The left leg of a walking exoskeleton hangs from this disc, which takes the hip drive's torque to a free side hinge. Origin: hip axis, disc's inner face; x back, y up, z outward; mm.

- Carrier, 40 across, on z 6.5: six M3 on radius 11 from 90°; 3 mm dowels on radius 16.5 at 45, 135, 270°. Round it the main bearing's inner ring, 45 outside, stands on the hub at z 7.5.
- O-ring on a 44 hub; code ring 52 × 60 × 1.2 on z 2.
- The fixed base and its sensor fill radii 22.3 to 32.4 down to z 3.8; beyond, its flange lies on z 12. Its two stops, radii 30.5 to 37, reach down to z 3.6 and need a 9 wide lug at −73°, from radius 32.8.
- Stop pawl, 4 thick from z 3.6: pin 2.5 × 8 at radius 39.9, −35°. Along −44°: 3.5 spring seated at 38.4, lip ledge at 32.5.
- Hinge pin 6 along x at y −57.5, z 3.5; flanged bushes 8 outside, 1 mm flanges, circlip behind. Knuckle 16 wide, folds 111° outward onto a rest.
- 40 N m; 34 N m across the hinge pin. Rain, sweat.
- 5,000 yearly.

Disc and fork are one forging in 7075-T6, since the full moment passes from one to the other and a joint there would need room and screws. Milling then opens the fork and cuts the seats.

The disc is 85 mm across and 10 mm thick, hollowed to a 2 mm floor round the fixed base. Each dowel takes 40 / (3 × 0.0165) = 808 N. A shallow dish with counterbores on the wearer's side sinks the screw heads about 2 mm below the face.

The fork is 48 mm long with a gap of 18.2 mm: the knuckle, two 1 mm flanges and 0.2 mm of play. Its bushes stand 25 mm apart, so 34 N m loads each with about 1.4 kN. A pad between the ears catches the leg when it is folded outward.

At the pawl the rim thickens inward to radius 37.6 mm, which clears the stops by 0.6 mm and gives the pin metal to sit in.

The model, in build123d:

```python
"""Left output disc."""

import math
from functools import cache
from build123d import *

HIP_FLEX = 9  # the output arm stands this far ahead of plumb when the thigh is upright
HIP_FORWARD, HIP_BACK = 100, 84  # forward the 184 degrees end short of the battery
HIP_WORN_BACK = 30  # the drive's range ends here, and a sprung pawl stops the leg just beyond; the rest of the swing opens only while the pawl is pressed, for packing
HINGE_DROP, HINGE_Z = 57.5, 3.5
MAIN_BEARING, MAIN_BEARING_Z = (40, 51, 5), 7.5  # crossed roller bearing CRBT405A
SEAL = (44, 1.5)
STOP_Z = 3.6
STOP_LUG = (32.8, 9)
CARRIER_Z = (6.5, 13.5)
OUTPUT_SCREW_R, DOWEL_R, DOWEL_ANGLES, DOWEL, DOWEL_Z = 11, 16.5, (45, 135, 270), (3, 8), 3.4
CODE_RING = (52, 60, 1.2)
CODE_PILOT_H = 1
DISC_R, DISC_T = 42.5, 10
DISC_WEB, DISC_RIM_R, CUP_CORNER_R = 2, 40.6, 3.2
HUB_POCKET_D, HUB_POCKET_Z = 14, 4.7  # lightens the hub inside its screws
DISH_R, DISH_DEPTH, DISC_SEAT_Z, DISC_SEAT_D = 18, 3.5, 3.8, 6.4
NECK = [(25, -30, 0), (15.5, -44, 9), (21, -56, 0)]
NECK_Z = (0.5, 9.3)
BARREL_D, FORK_HALF, FORK_GAP, FORK_SLANT, FORK_ROOT, FORK_CORNER_R = 12, 24, 18.2, 20, 6.8, 1
NOSE_FROM, NOSE_SLOPE = -16, 25  # the front ear runs out like a chisel
FORK_PAD, FORK_PAD_Z = (15, 9), 10.5  # folded right out, the strut's tongue lies on this pad between the ears
HINGE_BUSH = (6, 8, 8)
CIRCLIP, CIRCLIP_X = (8.4, 0.8), 18.8  # DIN 472 for an 8 mm bore, behind the pin in the rear ear
PAWL_T = 4
PAWL_PLAY = 0.1
PAWL_PIVOT = (39.9, 9)
PAWL_PIN, PAWL_PIN_Z, PAWL_PIN_PRESS = (2.5, 8), 1.8, 0.01  # parallel pin ISO 8734
PAWL_NOSE = (32.2, 25)
PAWL_LIP_Y = 25.8
PAWL_BAND_R, PAWL_BAND = 37.6, ((-14, -11.5), (44, 41.5))  # the rim is thickened to this radius, clear of the blocks; each end's direction at the rim and at that radius
PAWL_FLOOR, PAWL_LEDGE, PAWL_SLOT_END, PAWL_WINDOW = 38.4, 32.5, -6.4, (2.3, 23.4, 29)  # the slot's floor under tail and lip, its rear end; its window: from, to, floor
CLEAR = {2: 2.2, 2.5: 2.9, 3: 3.4, 4: 4.5}
BOND = 0.03
LEAD_IN = 0.3


def sin(a):
    return math.sin(math.radians(a))


def cos(a):
    return math.cos(math.radians(a))


def tan(a):
    return math.tan(math.radians(a))


def polar(r, a):
    return r * cos(a), r * sin(a)


def around(r, count, start=0):
    return [polar(r, start + 360 * k / count) for k in range(count)]


def outline(corners):
    """A face through corners (x, y) or (x, y, radius)."""
    points, ends, edges = [Vector(c[0], c[1]) for c in corners], [], []
    for k, c in enumerate(corners):
        p, r = points[k], c[2] if len(c) > 2 else 0
        a, b = (points[k - 1] - p).normalized(), (points[(k + 1) % len(points)] - p).normalized()
        half = a.get_angle(b) / 2
        ends.append((p + a * r / tan(half), p + (a + b).normalized() * (r / sin(half) - r), p + b * r / tan(half)) if r else (p, None, p))
    for k, (first, middle, last) in enumerate(ends):
        if middle is not None:
            edges.append(Edge.make_three_point_arc(first, middle, last))
        edges.append(Edge.make_line(last, ends[(k + 1) % len(ends)][0]))
    face = Face(Wire(edges))
    return face if face.normal_at().Z > 0 else -face


def oblong(w, h, r=0, x=0, y=0):
    return [(x + i * w / 2, y + j * h / 2, r) for i, j in ((-1, -1), (1, -1), (1, 1), (-1, 1))]


def symmetric(half):
    """Corners of a right half, then their mirror images."""
    return [*half, *((-c[0], *c[1:]) for c in reversed(half))]


def prism(corners, z0, z1, taper=0, on=Plane.XY):
    """An outline drawn from z0 to z1, narrowing by taper degrees."""
    face = corners if isinstance(corners, Face) else outline(corners)
    with BuildPart() as part:
        extrude(on.offset(z0) * face, amount=abs(z1 - z0), dir=on.z_dir * math.copysign(1, z1 - z0), taper=taper)
    return part.part.solid()


def turned(profile):
    """A profile of (radius, height) corners turned about Z."""
    return Solid.revolve(Plane.XZ * outline(profile), 360, Axis.Z)


def post(at, d, z0, z1, draft=0, on=Plane.XY):
    """A round of diameter d at z0 that widens by draft degrees toward z1."""
    plane = Plane(on.from_local_coords((*at, z0)), z_dir=on.z_dir * math.copysign(1, z1 - z0))
    h = abs(z1 - z0)
    return Solid.make_cone(d / 2, d / 2 + h * tan(draft), h, plane) if draft else Solid.make_cylinder(d / 2, h, plane)


def drilled(at, d, z0, z1, on=Plane.XY):
    """A blind hole from z0 to z1, with the drill's point beyond."""
    h = abs(z1 - z0)
    plane = Plane(on.from_local_coords((*at, z0)), z_dir=on.z_dir * math.copysign(1, z1 - z0))
    return plane * turned([(0, 0), (d / 2, 0), (d / 2, h), (0, h + d / 2 / tan(70))])


def lead_in(at, d, z, way, on=Plane.XY):
    """The chamfer of a bore that starts at z and runs up (1) or down (-1)."""
    return post(at, d + 2 * LEAD_IN, z, z + way * 2 * LEAD_IN, -45, on)


ALONG_X = Plane.YZ
PROFILE = Plane((0, 0, 0), x_dir=(1, 0, 0), z_dir=(0, -1, 0))
DOWELS = [polar(DOWEL_R, a) for a in DOWEL_ANGLES]
OUTPUT_SCREWS = around(OUTPUT_SCREW_R, 6, 90)
STOP_LUG_ANGLE = -90 + (HIP_FORWARD - HIP_BACK) / 2 + HIP_FLEX
PAWL_FROM_LUG = HIP_BACK - HIP_WORN_BACK - PAWL_NOSE[1]
PAWL_ANGLE = STOP_LUG_ANGLE + PAWL_FROM_LUG
PAWL_Z = STOP_Z + PAWL_T / 2
PAWL_SLOT_W = PAWL_T + 2 * PAWL_PLAY
PAWL_PIN_AT = polar(PAWL_PIVOT[0], PAWL_ANGLE + PAWL_PIVOT[1])
PAWL_HOLE_END = PAWL_PIN_Z - 0.5


@cache
def disc_forging():
    r = BARREL_D / 2
    with BuildPart() as part:
        add(turned([(0, 0), (DISC_R - 0.4, 0, 2), (DISC_R, HINGE_Z), (DISC_R - 0.35, DISC_T), (0, DISC_T)]))
        inner, outer = (prism(symmetric(NECK), 0, -abs(z - HINGE_Z), 4) for z in NECK_Z)
        add([Pos(0, 0, HINGE_Z) * half for half in (inner, outer.mirror(Plane.XY))])
        barrel = post((-HINGE_DROP, HINGE_Z), BARREL_D, -FORK_HALF - 1, FORK_HALF + 1.2, on=ALONG_X)
        ends = outline([(-FORK_HALF - 0.3, -r - 1), (FORK_HALF + 1, -r - 1), (FORK_HALF + 1, r + 1), (-FORK_HALF + (BARREL_D + 2) * tan(FORK_SLANT), r + 1)])
        add([barrel & Pos(0, -HINGE_DROP, HINGE_Z) * prism(ends, 0, k * (r + 3), 3) for k in (-1, 1)])
        for k in (-1, 1):
            facet = [(NOSE_FROM + 2, HINGE_Z + k * (r + 2 * tan(NOSE_SLOPE))), (NOSE_FROM - 10, HINGE_Z + k * (r - 10 * tan(NOSE_SLOPE))), (NOSE_FROM - 10, HINGE_Z + k * (r + 1))]
            add(prism(facet, HINGE_DROP - FORK_ROOT - 3, HINGE_DROP + r + 1, on=PROFILE), mode=Mode.SUBTRACT)
        add(prism(oblong(*FORK_PAD, 2, 0, FORK_ROOT - HINGE_DROP + FORK_PAD[1] / 2 - 3), HINGE_Z, FORK_PAD_Z, 4))
        gap = oblong(FORK_GAP - 2, 30, 3, 0, FORK_ROOT - 16)
        add([Pos(0, -HINGE_DROP, HINGE_Z) * prism(gap, 0, k * (r + 3), -3) for k in (-1, 1)], mode=Mode.SUBTRACT)
        sphere = (DISH_R ** 2 + DISH_DEPTH ** 2) / 2 / DISH_DEPTH
        with Locations((0, 0, DISH_DEPTH - sphere)):
            Sphere(sphere, rotation=(90, 0, 0), mode=Mode.SUBTRACT)
    return part.part


def disc_cup():
    """The outline of the disc's hollow, round the stop lug and the band that holds the pawl"""
    (a, b), (d, c) = ((polar(DISC_RIM_R, PAWL_FROM_LUG + outer), polar(PAWL_BAND_R, PAWL_FROM_LUG + inner)) for outer, inner in PAWL_BAND)
    with BuildSketch(mode=Mode.PRIVATE) as sketch:
        with BuildLine():
            Line(a, b)
            RadiusArc(b, c, -PAWL_BAND_R)
            Line(c, d)
            ThreePointArc(d, (-DISC_RIM_R, 0), a)
        make_face()
        add(outline(oblong(20, STOP_LUG[1], 0.8, STOP_LUG[0] + 10)), mode=Mode.SUBTRACT)
        fillet([v for v in sketch.vertices() if math.hypot(v.X, v.Y) > DISC_RIM_R - 0.1], CUP_CORNER_R)
    return sketch.sketch.face().rotate(Axis.Z, STOP_LUG_ANGLE)


def pawl_slot():
    """Across the rim, each as its outline and its depth: a floor under the pawl's tail, a ledge under its lip, and a window for its eye and nose"""
    start, end, floor = PAWL_WINDOW
    cuts = ((PAWL_SLOT_END, end, PAWL_FLOOR), (start, PAWL_LIP_Y + PAWL_SLOT_W, PAWL_LEDGE), (start, end, floor))
    return [(outline(oblong(y1 - y0, PAWL_SLOT_W, (PAWL_T + PAWL_PLAY) / 2, (y0 + y1) / 2)), x) for y0, y1, x in cuts]


DOWEL_HOLE_END, HINGE_BORE_END, CODE_PILOT_R = DOWEL_Z - 1.1, -FORK_GAP / 2 - HINGE_BUSH[2] - 0.8, CODE_RING[0] / 2 - BOND


@cache
def make_left_output_disc():
    hub, pilot, step = SEAL[0] / 2, MAIN_BEARING[0] / 2 + 0.02, DISC_WEB + CODE_PILOT_H
    with BuildPart() as part:
        add(disc_forging())
        with BuildPart(mode=Mode.SUBTRACT):
            add(prism(disc_cup(), DISC_WEB, DISC_T))
            add(turned([(0, DISC_WEB), (CODE_PILOT_R, DISC_WEB), (CODE_PILOT_R, step - LEAD_IN), (CODE_PILOT_R - LEAD_IN, step), (hub, step), (hub, MAIN_BEARING_Z - 0.4), (hub - 0.4, MAIN_BEARING_Z),
                        (pilot, MAIN_BEARING_Z), (pilot, CARRIER_Z[0]), (0, CARRIER_Z[0])]), mode=Mode.SUBTRACT)
        add([post(p, d, -1, z) for p in OUTPUT_SCREWS for d, z in ((DISC_SEAT_D, DISC_SEAT_Z), (CLEAR[3], DISC_T))], mode=Mode.SUBTRACT)
        add([drilled(p, DOWEL[0] + 0.02, CARRIER_Z[0], DOWEL_HOLE_END) for p in DOWELS], mode=Mode.SUBTRACT)
        add(post((0, 0), HUB_POCKET_D, HUB_POCKET_Z, CARRIER_Z[0]), mode=Mode.SUBTRACT)
        add([post(PAWL_PIN_AT, PAWL_PIN[0] - PAWL_PIN_PRESS, DISC_T, PAWL_PIN_Z), drilled(PAWL_PIN_AT, PAWL_PIN[0] - 0.1, DISC_T, PAWL_HOLE_END), lead_in(PAWL_PIN_AT, PAWL_PIN[0], DISC_T, -1)], mode=Mode.SUBTRACT)
        add([Pos(0, 0, PAWL_Z) * prism(face, x, DISC_R + 1, on=ALONG_X).rotate(Axis.Z, PAWL_ANGLE) for face, x in pawl_slot()], mode=Mode.SUBTRACT)
        add(prism(oblong(FORK_GAP, 30, FORK_CORNER_R, 0, -HINGE_DROP + FORK_ROOT - 15), -4, 13), mode=Mode.SUBTRACT)
        add(prism(oblong(4, 14, 0, FORK_HALF + 2, -HINGE_DROP), -3, 12), mode=Mode.SUBTRACT)
        pin = (-HINGE_DROP, HINGE_Z)
        add([drilled(pin, HINGE_BUSH[1], FORK_HALF + 1, HINGE_BORE_END, on=ALONG_X), post(pin, CIRCLIP[0], CIRCLIP_X, CIRCLIP_X + CIRCLIP[1] + 0.1, on=ALONG_X)], mode=Mode.SUBTRACT)  # H7 for wrapped bushes, ISO 3547
        add([lead_in(pin, HINGE_BUSH[1], x, k, on=ALONG_X) for x, k in ((FORK_HALF, -1), (FORK_GAP / 2, 1), (-FORK_GAP / 2, -1))], mode=Mode.SUBTRACT)
    return part.part


result = make_left_output_disc()
```
